Design the lid for the service opening on top of a robot's forearm. A connector block for the gripper looks out through it. Heights are from the casting's flat; lengths run forward from the rear screws.

1. Four M4 threads on a rectangle 101 mm long and 62 mm wide.
2. The flat extends 7.5 mm behind the rear threads and 11 mm past the front ones, and is about 75.5 mm wide. The opening in it runs from 9 to 97 mm forward and is 50 mm wide; two recesses, from 19 to 39 and from 71 to 91 mm forward, widen it to 65 mm.
3. The block's face is 20 mm long and 38 mm wide, centred 81 mm forward, and stands 5 mm high. Round it runs a 4 mm shoulder at zero height, with a gasket of its own.
4. That gasket and the one at the rim are 3 mm sponge, to work at 2 mm.
5. Nothing else inside stands above zero.
6. Coolant, IP67; 800 a year.

Only the connector block stands up, so the lid can be low: 115 × 75 mm and 4.5 mm high, in PBT-GF30 with a 2.5 mm wall. A hood slopes up to 9.5 mm at the front, which takes the lid's edge above the front of the block's face.

The window follows that face with 0.4 mm all round. Under it a collar reaches down to 2 mm above the flat and presses the block's gasket on its shoulder. So the block is sealed to the lid, and plugs can be changed without opening anything.

A flat lid with screws 101 mm apart would bow under the sponge's push. Four ribs, 1.5 mm thick and 2 mm deep, run lengthwise under the face, two near each side.

At each screw a 7 mm collar lands on the casting and sets the squeeze at 2 mm. The lid is too thin to sink the heads, so they stand on top.

The part in FreeCAD (millimetres):

```python
"""Top cover. x runs forward and is 154 at the rear screws; z = 0 is the casting's flat."""

import math
import FreeCAD as App
import Part
from FreeCAD import Vector

CLEARANCE = {3: 3.4, 4: 4.5, 5: 5.5, 6: 6.6, 8: 9}
DRAFT = 1.1
SPONGE_SQUEEZED = 2
COVER_WALL, COVER_LIP = 2.5, 1.2
COVER_STOP, STIFFENER = 7, 1.5  # the collar on which a cover's screw is tightened; a rib under the face
FOREARM_WEB = 264
SIDE_COVER_REAR = 147
TOP_HALF = 37.5
TOP_HIGH = 4.5
TOP_SCREWS = ((154, 31), (255, 31))
HOOD = (222, 24, 5)  # an x that sets its slope, half width, rise; it comes out of the face at x = 228
PORT_X = 235
PORT_NECK = (10, 19)
PORT_RIM = 4


def over_and_under(*spots):
    return [(u, side * v) for u, v in spots for side in (1, -1)]


def rounded(u0, u1, v0, v1, r):
    """The four corner discs of a rectangle."""
    return [(u1 - r, v0 + r, r), (u1 - r, v1 - r, r), (u0 + r, v1 - r, r), (u0 + r, v0 + r, r)]


def outline(discs, inset=0, z=0):
    """The wire of a band laid anticlockwise round discs (u, v, radius), at height z."""
    discs = [(Vector(u, v, z), r - inset) for u, v, r in discs]
    runs = []
    for (p, r), (q, s) in zip(discs, discs[1:] + discs[:1]):
        way = q - p
        angle = math.atan2(way.y, way.x) - math.acos((r - s) / way.Length)
        out = Vector(math.cos(angle), math.sin(angle), 0)
        runs.append((p + out * r, q + out * s, q, s, angle))
    edges = []
    for (a, b, centre, r, angle), following in zip(runs, runs[1:] + runs[:1]):
        edges.append(Part.LineSegment(a, b).toShape())
        circle = Part.Circle(centre, Vector(0, 0, 1), r)
        edges.append(Part.ArcOfCircle(circle, angle, following[4]).toShape())
    return Part.Wire(edges)


def prism(discs, start, end, inset=0, draft=0):
    """That outline drawn out along z; with draft it narrows toward its end."""
    taper = abs(end - start) * math.tan(math.radians(draft))
    return Part.makeLoft([outline(discs, inset, start), outline(discs, inset + taper, end)], True, True)


def rod(d, start, end, at):
    return Part.makeCylinder(d / 2, end - start, Vector(*at, start))


def pan(discs, high, edge, draft=2):
    body = prism(discs, 0, high, draft=draft)
    return body.makeFillet(edge, [e for e in body.Edges if e.BoundBox.ZMin > high - 0.01])


TOP_OUTLINE = rounded(SIDE_COVER_REAR, FOREARM_WEB - 2, -TOP_HALF, TOP_HALF, 7)
PORT_FACE = rounded(PORT_X - PORT_NECK[0], PORT_X + PORT_NECK[0], -PORT_NECK[1], PORT_NECK[1], 2)


def top_hood(inset=0):
    """The hood's outer body, or the one that lies so far inside it."""
    start, half, rise = HOOD
    end = TOP_OUTLINE[0][0] + TOP_OUTLINE[0][2] - 0.6
    side = outline([(start - 8, -2, 4), (end - 3.5, -2, 4), (end - 4, TOP_HIGH + rise - 4, 4)], inset)
    side.Placement = App.Placement(Vector(0, -half - 1, 0), App.Rotation(Vector(1, 0, 0), 90))
    hood = Part.Face(side).extrude(Vector(0, 2 * half + 2, 0))
    return hood.common(prism(rounded(start - 20, end + 5, -half, half, 3), 0, TOP_HIGH + rise + 1, inset, 2))


def port_window(over=0.4):
    return prism(PORT_FACE, SPONGE_SQUEEZED, TOP_HIGH + HOOD[2] + 1, -over, -DRAFT)


TOP_RIBS = [((SIDE_COVER_REAR + 15, v), (FOREARM_WEB - 18, v)) for v in (-30, -26.5, 26.5, 30)]
screws = over_and_under(*TOP_SCREWS)

# What the mould's cavity forms: the skin with its screw holes and window
skin = pan(TOP_OUTLINE, TOP_HIGH, 2).fuse(top_hood()).removeSplitter()
skin = skin.cut([rod(CLEARANCE[4], -1, TOP_HIGH + 1, spot) for spot in screws])
skin = skin.cut(port_window())

# What the mould's core forms: the room inside, with the step for the gasket
room = top_hood(COVER_WALL).cut(port_window(PORT_RIM - 0.5))  # a collar round the window presses the port gasket
step = Part.Face(outline(TOP_OUTLINE, COVER_LIP)).extrude(Vector(0, 0, SPONGE_SQUEEZED))
room = step.fuse(room).removeSplitter()
room = room.cut([rod(COVER_STOP, -1, TOP_HIGH, spot) for spot in screws])

# Ribs under the cover's face; their tips are level with the casting's flat
root = TOP_HIGH - COVER_WALL
ribs = [prism([(*end, STIFFENER / 2) for end in line], root + 0.5, 0, draft=DRAFT / 2) for line in TOP_RIBS]

result = skin.cut(room).multiFuse(ribs).removeSplitter()
Part.show(result)
```
